A small circuit board lies in a two-part housing that a crawling robot drags along. This is the half where the flat cable to the bench leaves.

Datum: the joint between the halves, on the housing's axis; x points into this half, z up.

- The other half is 32 mm across at the joint, with a socket 30.5 mm across and 4.4 mm deep.
- The board is 1.6 mm thick, underside at z = -5.4. It is 25.5 mm wide up to x = 8, then 19 mm wide to x = 19, with 0.6 mm corner radii.
- A cable terminal on it, 18 mm wide, reaches x = 19.1 and z = 2.7. A pin header, 15.3 mm wide, stands between x = 2.4 and 12 and reaches z = 3.9. Pins stick out 1.4 mm under the board.
- The cable, 15 x 1.2 mm, leaves along the axis. It is already fixed to the board when that goes in, and its far end carries a plug of 18 x 11 x 5.6 mm.
- A 10 N pull on the cable must not drag the board out.
- Room: 40 mm across, to x = 30.
- Tape closes the joint.
- Ten a year.

Ten a year rules out a mould, and the inside needs fine grooves, so the cup is resin-printed, standing on its rim.

It is a shell 32 mm across with 1.6 mm walls and a domed end of 13 mm radius, which has no corner to catch. It reaches x = 24.5. A spigot 30.2 mm across and 4 mm long enters the other half with 0.15 mm of play all round.

Two rails hold the board by its wide part. Their grooves are 2 mm high for the 1.6 mm board and flare to 4 mm at the mouth, so it finds its way in. They close at x = 8.2. A pull on the cable brings the board against these ends: 10 N on two contacts of about 1 mm² each, inside the board's rounded corners, is 5 MPa.

The cable leaves through a 16.4 x 3.4 mm slot with rounded edges. A 1.6 mm slit runs from the slot to the rim, so the cable slides in edgeways together with its board.

The part in CadQuery (millimetres):

```python
"""Capsule cup."""

import cadquery as cq

CAPSULE_D, CAPSULE_L, CAPSULE_END_R, CAPSULE_WALL = 32, 49, 13, 1.6
SPIGOT_L, SPIGOT_WALL, SPIGOT_CHAMFER = 4, 0.7, 0.3
MOUTH_R = 0.5
TETHER_SLOT_W, TETHER_SLOT_H = 16.4, 3.4
TETHER_SLIT = 1.6  # open to the rim, so that cables are laid in with their plugs on
RAIL_Y, RAIL_H, RAIL_PLAY, RAIL_FLARE, RAIL_FLARE_L = 11.5, 5.4, 0.2, 1, 2  # guides for the board
BOARD_T = 1.6
WING_L, WING_SPAN = 16, 25.5  # the wings run in the capsule's rails
PITCH = 2.54
BOARD_Z = -1.5 * PITCH - BOARD_T

radius, inner = CAPSULE_D / 2, CAPSULE_D / 2 - CAPSULE_WALL
gap = BOARD_T / 2 + RAIL_PLAY
groove = [(0, gap + RAIL_FLARE), (RAIL_FLARE_L, gap), (WING_L / 2 + RAIL_PLAY, gap)]

rails = (
    cq.Workplane("YZ")
    .pushPoints([(k * (RAIL_Y + radius / 2), BOARD_Z + BOARD_T / 2) for k in (-1, 1)])
    .rect(radius, RAIL_H)
    .extrude(WING_L / 2 + 2)
)
room = (
    cq.Workplane("XY")
    .cylinder(CAPSULE_L - 2 * CAPSULE_WALL, inner)
    .edges("%CIRCLE")
    .fillet(CAPSULE_END_R - CAPSULE_WALL)
    .rotate((0, 0, 0), (0, 1, 0), 90)
    .cut(rails)
)

spigot = (
    cq.Workplane("YZ")
    .circle(inner + SPIGOT_WALL)
    .extrude(-SPIGOT_L)
    .faces("<X")
    .edges()
    .chamfer(SPIGOT_CHAMFER)
)
# grooves in the rails: flared at their mouths, closed at their far ends
grooves = (
    cq.Workplane("XZ", origin=(0, 0, BOARD_Z + BOARD_T / 2))
    .polyline(groove + [(x, -z) for x, z in groove[::-1]])
    .close()
    .extrude(WING_SPAN / 2 + RAIL_PLAY, both=True)
)
tether_slot = cq.Workplane("YZ").slot2D(TETHER_SLOT_W, TETHER_SLOT_H).extrude(CAPSULE_L)
half = (
    cq.Workplane("XY")
    .circle(radius)
    .extrude(CAPSULE_L / 2)
    .faces(">Z")
    .edges()
    .fillet(CAPSULE_END_R)
    .rotate((0, 0, 0), (0, 1, 0), 90)
    .union(spigot)
    .cut(room)
    .cut(grooves)
    .cut(tether_slot)
)

# no sharp edge on the cables
mouth = cq.selectors.BoxSelector(
    (CAPSULE_L / 2 - 5, -TETHER_SLOT_W / 2 - 0.5, -TETHER_SLOT_H / 2 - 0.3),
    (CAPSULE_L / 2 + 1, TETHER_SLOT_W / 2 + 0.5, TETHER_SLOT_H / 2 + 0.3),
    boundingbox=True,
)
half = half.edges(mouth).edges("not |X").fillet(MOUTH_R)

# slit from the cable's opening to the rim
slit = (
    cq.Workplane("YZ")
    .center(radius, 0)
    .rect(CAPSULE_D, TETHER_SLIT)
    .extrude(CAPSULE_L, both=True)
)

result = half.cut(slit)
```
